300 a year of the point that a compass needle turns on. Datum: underside of the dial plate that holds it.

The plate is 0.5 mm thick with a 0.6 mm hole, and lies on a closed floor, so nothing may stick out below. The needle's brass cap must be carried at 2.25 mm. Its socket is a 60° cone with its apex rounded to 0.1 mm, 0.8 mm deep. Needle and cap weigh about 22 mg together and may tilt 13° any way without touching anything but the point. Friction decides how well the compass settles, and the point has to survive years of jolting on a watch chain. Whatever it's made of must not pull the needle aside.

A point that must stay sharp under jolts calls for hardened steel, here tool steel O1. It is the one place where I accept steel beside the needle: the pin is tiny, stands on the needle's own axis and is demagnetised last.

It is a plain pin, 2.25 mm long and flat at the foot, so it can be driven flush. The shank is 0.61 mm, ground after hardening because 0.01 mm of press fit leaves no room for distortion.

The point is a 20° cone, turned and then polished to a 0.03 mm radius. That is finer than the socket's 0.1 mm, so the two touch in one spot and friction acts on almost no radius. The cone's flank stands 10° from the axis and the socket's 30°, which leaves 20° for a tilt of 13°.

The part in CadQuery (millimetres):

```python
"""Pivot."""

from math import cos, radians, sin, tan
import cadquery as cq

CUP_FLOOR = 0.3
NEEDLE_Z = 1.85
APEX_Z = 0.7
PIVOT_D, POINT_ANGLE, POINT_R = 0.61, 20, 0.03  # finer than the socket, so that they touch in one point
PIVOT_L = NEEDLE_Z + APEX_Z - CUP_FLOOR


def rounded_cone(angle, radius, length):
    """A cone below the origin, where its rounded point lies."""
    half = radians(angle / 2)
    apex = radius / sin(half) - radius
    foot = (apex + length) * tan(half)
    mid = (radians(90) + half) / 2
    return (
        cq.Workplane("XZ")
        .moveTo(0, 0)
        .threePointArc(
            (radius * cos(mid), radius * sin(mid) - radius),
            (radius * cos(half), radius * sin(half) - radius),
        )
        .lineTo(foot, -length)
        .lineTo(0, -length)
        .close()
        .revolve(360, (0, 0), (0, 1))
    )


# a pin with a ground shank; its point is turned and polished instead of ground
pivot = (
    cq.Workplane("XY")
    .circle(PIVOT_D / 2)
    .extrude(-PIVOT_L)
    .intersect(rounded_cone(POINT_ANGLE, POINT_R, PIVOT_L))
)

result = pivot
```
